- Joins the two outer rails of a forklift mast at their heads.
- Datum: mast centreline x = 0, truck front y = 0, ground z = 0, in mm.
- Rails: outer faces at x = ±544, rear faces at y = 1,667.
- Lift cylinders stand below, at x = ±514, y = 1,735. They are up to 66 in diameter, with a port boss behind that reaches y = 1,778, and are fitted and removed upward past this part.
- The next stage rises through the middle. It needs x = ±480 up to y = 1,687, ±465 up to y = 1,900, and ±433 up to y = 1,947.
- Uprights at x = ±478 to 503, y = 1,785 to 1,878 end below at z = 2,821. Each stands on a bracket 40 thick, which is welded to the rail and has 61 of width left beside the cylinder. Bracket and tie share 13 kN of chain pull on each side. The next stage's crossbar rests at z = 2,875.
- It carries two wear pads, 60 by 20, centred at x = ±510.5, y = 1,677, each on two M6 screws 25 apart.
- Side thrust: 10 kN at one pad (estimate).
- 30 a year.

The middle must stay open, so the tie is a U: a bar behind the moving stage, and two arms that pass outside the cylinders and wrap the rails. Side thrust on one pad tries to open this U.

In S355 plate 30 mm thick, the bar is 120 wide. The thrust acts 345 mm from its centreline, which gives 3.45 kN m and 48 MPa. The arm is narrowest beside the cylinder's way out, at 39 mm. There 10 kN on 105 mm gives 138 MPa. R60 inside corners ease the turn from arm to bar.

The arms leave the cylinders 2 mm to pass, and the crossbar above stays 24 mm clear. The uprights end under the broad part of the arms.

The chain pull bends the arms upward. On an arm alone, 13 kN on 131 mm would give 291 MPa beside the cylinder, and the twist would come on top. But the bracket under each upright is 3.7 times as stiff there, so the arm's share is about 2.8 kN and 63 MPa. With the side thrust that makes about 200 MPa, which S355 bears.

The outline is plasma-cut in one piece, so no weld lies in the bent corners. Four M6 holes are tapped for the pads.

CAD program (build123d, mm):

```python
"""Top tie. Closes the outer mast at its head, with a bar wide enough that side thrust can't spread it; its arms wrap the rails and pass outside the rams. The welds under its two wear pads are ground flush. Here z = 0 is its underside, which lies 2821 above the ground."""

import math
from build123d import *

RAIL_W = 150
RAIL_H = 60
RAIL_GAP = 4
TROLLEY_X = 546
MAST_Y = 1592
STAGGER = 20
SHIM_T = 2
MAST_X = TROLLEY_X - SHIM_T  # backs of the outer rails
OUTER_X = MAST_X - RAIL_H  # flange tips of each rail
MAST_BACK = MAST_Y + RAIL_W / 2
TOP_TIE_T = 30
UPRIGHT_X = 478
UPRIGHT_Y = (1785, 1878)
MAST_PAD_SCREWS = [(20, 0), (45, 0)]
SIDE_PLAY = 0.5
TOP_TIE_Y = (1962, 2082)
TIE_CORNER = 60
RAM_WAY = 70
SIDE_RAM = (514, 1735)
PITCH = {3: 0.5, 4: 0.7, 5: 0.8, 6: 1, 8: 1.25, 10: 1.5, 12: 1.75, 16: 2, 20: 2.5}
CORE = {3: 2.5, 4: 3.3, 5: 4.2, 6: 5, 8: 6.8, 10: 8.5, 12: 10.2, 16: 14}
CUT, SIDES = Mode.SUBTRACT, (1, -1)
UP = (0, 0, 1)


def outline(*corners, mode=Mode.ADD):
    """A polygon in the open sketch; a corner with a third number is rounded to that radius."""
    face = Face(Wire.make_polygon([c[:2] for c in corners]))
    for x, y, radius in (c for c in corners if len(c) == 3):
        face = face.fillet_2d(radius, [face.vertices().sort_by_distance((x, y, 0))[0]])
    add(face if face.normal_at().Z > 0 else -face, mode=mode)


def symmetric(*half):
    """The corners of a half outline, and their mirror images about x = 0."""
    return [*half, *((-c[0], *c[1:]) for c in reversed(half))]


def bore(d, depth, points, way):
    """Holes into the face that looks along way."""
    with Locations(*facing(points, way)):
        Cylinder(d / 2, depth, align=(Align.CENTER, Align.CENTER, Align.MAX), mode=CUT)


def tapped(m, depth, points, way):
    """Blind threads, drilled three pitches deeper."""
    bore(m, depth, points, way)
    bore(CORE[m], depth + math.ceil(3 * PITCH[m]), points, way)


def about(centre, points):
    return [(centre[0] + x, centre[1] + y) for x, y in points]


def both(points):
    return [(s * p[0], *p[1:]) for s in SIDES for p in points]


def level(z, points):
    return [(x, y, z) for x, y in points]


def facing(points, way):
    """Places whose Z points along way."""
    return [Plane(origin=p, z_dir=way).location for p in points]


OUTER_PAD_AT = (OUTER_X - RAIL_GAP + SIDE_PLAY, MAST_BACK + STAGGER / 2)

x, (front, back), inside = SIDE_RAM[0] + RAM_WAY / 2, TOP_TIE_Y, UPRIGHT_X - 6
with BuildPart() as p:
    with BuildSketch():
        outline(*symmetric((inside, front, TIE_CORNER), (inside, UPRIGHT_Y[0] - 3), (x, UPRIGHT_Y[0] - 3, 22), (x, SIDE_RAM[1] - RAM_WAY / 2, 22), (OUTER_X + 2, MAST_BACK + STAGGER), (OUTER_X + 2, MAST_BACK),
                           (MAST_X, MAST_BACK), (MAST_X, MAST_Y + 20), (MAST_X + 16, MAST_Y + 20), (x + 39, MAST_BACK + STAGGER), (x + 39, 1911), (448, back)))
    extrude(amount=TOP_TIE_T)
    tapped(6, 12, level(TOP_TIE_T, both(about(OUTER_PAD_AT, MAST_PAD_SCREWS))), UP)

result = p.part
```
